Each side of a reach truck's lifting carriage needs an upright flange at its rear edge, 600 a year in all. Take y outward from the carriage's centre and z up from the forks.

- The side plate ends at y 192, z 210 to 1,075.
- A scissor arm's roller, 90 in diameter and 32 wide, runs on the front face at y 195 to 227, z 278 to 637, with up to 62 kN.
- In front, a pivot cheek joins at y 243 to 262, above z 972. A top plate lies on z 1,075 and ends at y 262.
- Behind, a cylinder's lug joins at y 273 to 299, z 855 to 985, and pulls backward and upward with up to 35 kN as the cylinder extends.
- On the right only, a chain's bracket joins behind at y 192 to 250, z 215 to 240, and lifts with 21 kN; a valve block hangs on M8 screws at (280, 250) and (280, 330); an M18 sensor passes through at (280, 800).

The roller decides the material. With 28 mm of flat contact, its pressure is 0.418 × √(62,000 × 206,000 / (28 × 45)) = 1,330 MPa. Structural steel would start to yield under the surface at about 600, so the flange is 450 HB wear plate, where that limit lies near 2,000. The track is masked from paint and used as rolled.

It is cut from 19.05 mm plate and welded to the side plate. The roller's middle is only 19 mm from that joint, so the flange hardly bends.

With a square inner edge, that joint can't be welded soundly. The two plates lie flush behind, and in front the roller leaves 3 mm, so neither side has room for a fillet that carries 62 kN. So the inner edge has a 45° bevel from the rear face, 17 mm deep and over the whole height. It is welded right through from behind and ground flush on both faces: in front for the roller, behind for the chain's bracket.

The weld's heat softens the track's inner edge, where the contact starts 5 mm from the joint. At 300 HB the plate yields at about 800 MPa and the limit falls to 1.67 × 800 = 1,340, which leaves no margin. So it is welded in thin runs that cool below 200 °C in between, and the track's hardness is measured on the first carriage: it must keep at least 350 HB, where the limit is 1.67 × 930 = 1,550.

The outline runs from y 192 to 299, which gives the cylinder's lug its full footing. Above z 1,000 the outer edge slopes in to y 262, where the top plate ends. Two M8 threads and an 18.5 mm hole serve valves and sensor. Both sides get them, so one blank fits left and right, turned over; only the weld's bevel goes on opposite faces.

CAD program (build123d, mm):

```python
"""Left carriage flange, drawn flat: x is the brief's y, and y its z. The thickness runs forward from the rear face. The right one is its mirror image: the same blank, bevelled on the other face."""

import cmath
import math
from build123d import *

UP = (0, 0, 1)
FRONT = (1, 0, 0)
LEFT = (0, 1, 0)
VIA = "via"  # marks a point that lies on an arc between its neighbours
T19 = 19.05
T32 = 31.75
BUTTON_D = 18
WEB_T = 12
WEB_Y = (47, 89, 131)
WEB_GAP = 30
CARRIAGE_Y = WEB_Y[2] + WEB_T + WEB_GAP
CARRIAGE_Z = (210, 1075)
YOKE_Y = 262
BUSH_FLANGE = 3
INNER_Y = 232
OUTER_Y = INNER_Y + T32 + BUSH_FLANGE + 0.25
REACH_SWITCH = (1128, 280, 800)
VALVE_SCREWS = [(280, 250), (280, 330)]
FLANGE_BEVEL = 17  # at 45 degrees from the rear face, for the weld to the side plate


def trace(corners, closed=False):
    """Straights and arcs (start, heading, length, curvature) through corners (x, y), (x, y, radius) or (x, y, VIA)."""
    z, stops = [complex(*c[:2]) for c in corners], []
    for k, corner in enumerate(corners):
        a, b, c = z[k - 1], z[k], z[(k + 1) % len(z)]
        if len(corner) == 2:
            stops.append((b, 1, 0, 0))
            continue
        turn = cmath.phase((c - b) / (b - a))
        if corner[2] == VIA:
            curve = 2 * math.sin(turn) / abs(c - a)
            stops.append((a, (c - a) / abs(c - a) * cmath.exp(-1j * turn), 2 * turn / curve, curve))
        else:
            heading = (b - a) / abs(b - a)
            stops.append((b - heading * corner[2] * math.tan(abs(turn) / 2), heading, corner[2] * abs(turn), math.copysign(1 / corner[2], turn)))
    runs = []
    for stop, after in zip(stops, stops[1:] + stops[:1] * closed):
        here = spot(stop, stop[2])
        runs += [stop] * (stop[2] > 0)
        if abs(after[0] - here) > 1e-6:
            runs.append((here, (after[0] - here) / abs(after[0] - here), abs(after[0] - here), 0))
    return runs


def spot(run, s, inset=0):
    """The point s along a run, inset to its right."""
    start, heading, _, curve = run
    swing = cmath.exp(1j * curve * s)
    return start + heading * ((swing - 1) / (1j * curve) if curve else s) - 1j * heading * swing * inset


def curves(runs, inset=0, first=0, last=math.inf):
    edges, behind = [], 0
    for run in runs:
        a, b = max(first - behind, 0), min(last - behind, run[2])
        if b - a > 1e-6:
            p, m, q = ((v.real, v.imag) for v in (spot(run, s, inset) for s in (a, (a + b) / 2, b)))
            edges.append(Edge.make_three_point_arc(p, m, q) if run[3] else Edge.make_line(p, q))
        behind += run[2]
    return edges


def facing_up(edges):
    face = Face(Wire(edges))
    if face.normal_at().Z > 0:
        return face
    back = lambda e: Edge.make_line(e @ 1, e @ 0) if e.geom_type == GeomType.LINE else Edge.make_three_point_arc(e @ 1, e @ 0.5, e @ 0)
    return Face(Wire([back(e) for e in face.outer_wire().order_edges()[::-1]]))


def outline(corners, inset=0):
    """A sketch through corners. One that is inset runs clockwise and has every corner rounded."""
    return facing_up(curves(trace(corners, True), inset))


def level(z):
    return Pos(0, 0, z)


def at(point, way=UP, x=None):
    """A place whose z axis points along way."""
    return Plane(tuple(point), x_dir=x or (LEFT if abs(way[0]) > 0.9 else FRONT), z_dir=way).location


def boss(sketch, low, high, plane=Location(), **how):
    """Extrudes a sketch between two heights over its plane."""
    extrude(plane * level(low) * sketch, high - low, **how)


def holes(d, points, way=UP, depth=None):
    """Holes in faces that look along way; without a depth they go right through."""
    with Locations(*[at((*p, 0)[:3], way) for p in points]):
        Hole(d / 2, depth)


inner, outer = CARRIAGE_Y + T19, OUTER_Y + T32
with BuildPart() as p:
    boss(outline([(inner, CARRIAGE_Z[0]), (outer, CARRIAGE_Z[0], 10), (outer, 1000, 20), (YOKE_Y, CARRIAGE_Z[1]), (inner, CARRIAGE_Z[1])]), 0, T19)
    boss(outline([(inner, 0), (inner, -FLANGE_BEVEL), (inner + FLANGE_BEVEL, 0)]), *CARRIAGE_Z, at((0, 0, 0), LEFT), mode=Mode.SUBTRACT)  # leaves 2 in front, which the weld melts through
    holes(8, VALVE_SCREWS)
    holes(BUTTON_D + 0.5, [REACH_SWITCH[1:]])

result = p.part
```
